A field gantry's leg has an undriven measuring wheel between two side plates under its sill. This is the plate that also carries the instruments. Datum: axle centre at mid-float, x along the rail, y up.

- Sill underside at y 205, to be welded; cross walls end at x ±375.
- Stay at least 30 mm above rail level, which is y -125.
- Axle 49.96 mm: must float 4 mm up and down, but not along the rail. Its keeper has two M10 screws at (-32.3, ±35).
- Left legs: storm pin unit, M10 at (-310 ±35, -15 ±40), with a 12 mm switch socket at its centre. It passes 6 kN along the rail, 85 mm below its centre.
- Sensor plate behind, with M8 threads at (180, -55) and (350, -55); read head behind, with M5 threads at (±17, 100).
- Right legs: cable arm in front, M8 at (-225, 60) and (-175, 60). Its cable grommet at (-200, 5) is 56 mm across.
- Outdoors; 24 a year.

Everything here is a flat pattern of holes, so one pattern serves both legs: a laser-cut plate of S355, 750 x 280 x 12 mm, with its threads tapped afterwards. Its top edge meets the sill, and its lower edge at y -75 stays 50 mm above rail level.

The axle sits in an upright slot 50.6 mm wide and 57.96 mm high. That gives the 4 mm of float each way and only 0.64 mm of play along the rail, so the wheel rides on its own weight and still measures travel.

The thickness comes from the threads. Storm pin, axle keeper and cable arm screw on from the front, and 12 mm gives an M10 thread 1.2 diameters of length. The storm load acts below the pin unit's centre, so the worst of its four screws takes about 3.7 kN in shear. The sensor plate and read head have their own threads, so they get clearance holes of 9 and 5.5 mm. A 16 mm hole clears the switch socket, and a 62 mm hole the grommet.

The model, in build123d:

```python
"""Reader cheek."""

from build123d import *

def box(w, h, wall, r=None):
    return {"type": "box", "w": w, "h": h, "wall": wall, "r": r or 2 * wall}


def flat(w, h):
    return {"type": "rect", "w": w, "h": h}


def grid(xs, ys):
    return [(x, y) for x in xs for y in ys]


def both(*sizes):
    return [side * size for size in sizes for side in (-1, 1)]


def spread(spots, centres):
    return [(x + u, y + v) for x, y in centres for u, v in spots]


CLEAR = {3: 3.4, 4: 4.5, 5: 5.5, 6: 6.6, 8: 9, 10: 11, 12: 13.5, 16: 17.5, 20: 22}
BED_T = 5
BEARER, RAIL = box(60, 80, 5), flat(120, 35)
RAIL_TOP = BED_T + BEARER["h"] + RAIL["h"]
SILL_BOTTOM = 450
IDLER_HOUSING_L = 750
HOUSING_BOTTOM = 170
CHEEK_T = 12
TREAD_D = 250
AXLE_SLOT, AXLE_FLOAT = 50.6, 4  # the measuring wheel rides on its own weight, so that the driven wheels carry the gantry
WHEEL_Z = RAIL_TOP + TREAD_D / 2
AXLE_D = 50
AXLE_PLAY = 0.04
KEEP_W = 30
KEEP_PITCH = 70
KEEP_SINK = 8
KEEP_PLAY = 0.3
KEEP_Y = AXLE_D / 2 - KEEP_SINK + KEEP_PLAY + KEEP_W / 2
SOCKET_HOLE_D = 16
STORM_Y = -310
STORM_Z = 230
STORM_SCREWS = grid(both(35), both(40))
READER_PLATE_SCREWS = grid((180, 350), (190,))
READ_HEAD_SIZE, READ_HEAD_AT = (50, 30, 40), (0, 345)
TOW_Y = -200
TOW_Z = 190
TOW_HOLE_Z = 250
GROMMET_HOLE = 50
TOW_SCREWS, GROMMET = grid(both(25), (115,)), (5, 3)  # a grommet's wall and lip


def circles(d, spots):
    """Holes in the sketch at hand."""
    with Locations(*spots):
        Circle(d / 2, mode=Mode.SUBTRACT)


def cheek(start, end, *patterns, floating=False):
    """A wheel housing's side plate about the axle: x along the rail, y up."""
    with BuildPart() as side:
        with BuildSketch():
            with Locations((start, HOUSING_BOTTOM - WHEEL_Z)):
                Rectangle(end - start, SILL_BOTTOM - HOUSING_BOTTOM, align=(Align.MIN, Align.MIN))
            if floating:
                SlotOverall(AXLE_D - AXLE_PLAY + 2 * AXLE_FLOAT, AXLE_SLOT, rotation=90, mode=Mode.SUBTRACT)
            else:
                circles(AXLE_D, [(0, 0)])
            circles(10, grid((-KEEP_Y,), both(KEEP_PITCH / 2)))
            for d, spots in patterns:
                circles(d, [(y, z - WHEEL_Z) for y, z in spots])
        extrude(amount=CHEEK_T)
    return side.part


def middle_cheek(*patterns):
    return cheek(-IDLER_HOUSING_L / 2, IDLER_HOUSING_L / 2, (10, spread(STORM_SCREWS, [(STORM_Y, STORM_Z)])), (SOCKET_HOLE_D, [(STORM_Y, STORM_Z)]), *patterns, floating=True)


def unit_screws(size, at):
    """Where a unit's two screws stand, near the ends of its length."""
    return [(at[0] + u, at[1]) for u in both(size[0] / 2 - 8)]


result = middle_cheek((CLEAR[8], READER_PLATE_SCREWS), (CLEAR[5], unit_screws(READ_HEAD_SIZE, READ_HEAD_AT)), (8, [(TOW_Y + u, TOW_Z + v) for u, v in TOW_SCREWS]), (GROMMET_HOLE + 4 * GROMMET[1], [(TOW_Y, TOW_HOLE_Z)]))
```
